Driven by air at up to 6 bar from either side, this piston slides in an 82.55 mm aluminium tube and works a clamp through a 25.4 mm rod. From its rod-side face as datum, the rod's shoulder bears on that face, a 15.875 mm journal goes through, sealed by a 13 × 2 mm O-ring in a groove 5 to 7.65 mm below the face, and the tail ends 40 mm below; a lock nut, 27 mm across flats and 18 mm high, must be reached with a socket from below and may enter a 38.1 mm pocket in the end cap. At one end of travel the piston lands on a flat metal face, at the other on a rubber ring 41.3 to 63.5 mm across. It carries bought U-cups (69.85 × 82.55 × 6.35 mm), a 9.4 × 1.55 mm wear strip and a 3 × 4.8 mm magnet strip for switches. The yearly need is 2,000.

Aluminium 6061-T6 turned from bar is light and does not screen the magnet. The body is 82 mm in diameter, so it never touches the tube; the wear strip stands 0.2 mm proud and does the guiding.

Two U-cup grooves lie near the ends, one for each direction of pressure. The wear strip's groove is between them, and the magnet's groove is cut into its floor, so one strip covers the other. This fits into a length of 36.5 mm.

The hub is 19 mm thick. Below it a recess 46 mm across takes nut and socket, and only 0.5 mm of the nut stands out. The bore is 16 mm, with a 1.2 mm lead-in for the O-ring on the rod.

On the rod side a land 66 mm across stands 0.5 mm high. It lies inside the 69.85 mm groove root, so the metal stop loads solid material and not the 3.2 mm lip over the seal. The rubber ring also lands inside that root.

CAD program (OpenSCAD, mm):

```openscad
// Piston. Z = 0 is the face on the nut's side; the rod-side face, the brief's datum, is at Z = PISTON_L.

$fn = 192;
eps = 0.01;

// chamfers: edges, and where a seal or a thread starts
BREAK = 0.5;
LEAD = 1.2;

BORE = 82.55;

PISTON_D = 82;
PISTON_L = 36.5;
PISTON_BORE = 16;
PISTON_HUB = 19;
NUT_ROOM = 46;
PISTON_LAND = [66, 0.5];  // the stop face, inside the seal groove's root

// root diameter, start, width
CUP_GROOVE = [69.85, 3.7, 7.1];
WEAR_GROOVE = [79.3, 13.35, 9.8];
MAGNET_GROOVE = [73, 15.75, 5];

module groove(root, start, width, mouth) {
    translate([0, 0, start])
        linear_extrude(width)
            difference() {
                circle(d = mouth);
                circle(d = root);
            }
}

module body() {
    r = PISTON_D / 2;
    h = PISTON_L - PISTON_LAND[1];
    rotate_extrude()
        polygon([
            [0, 0],
            [r - BREAK, 0],
            [r, BREAK],
            [r, h - BREAK],
            [r - BREAK, h],
            [0, h]
        ]);
    cylinder(d = PISTON_LAND[0], h = PISTON_L);
}

module piston() {
    root = CUP_GROOVE[0];
    start = CUP_GROOVE[1];
    width = CUP_GROOVE[2];

    difference() {
        body();

        // rod bore and its countersink
        translate([0, 0, -eps])
            cylinder(d = PISTON_BORE, h = PISTON_L + 2 * eps);
        translate([0, 0, PISTON_L - LEAD])
            cylinder(r1 = PISTON_BORE / 2, r2 = PISTON_BORE / 2 + LEAD + eps, h = LEAD + eps);

        // room for the nut
        translate([0, 0, -eps])
            cylinder(d = NUT_ROOM, h = PISTON_L - PISTON_HUB + eps);

        for (sizes = [CUP_GROOVE, [root, PISTON_L - start - width, width], WEAR_GROOVE, MAGNET_GROOVE])
            groove(sizes[0], sizes[1], sizes[2], BORE);
    }
}

piston();
```
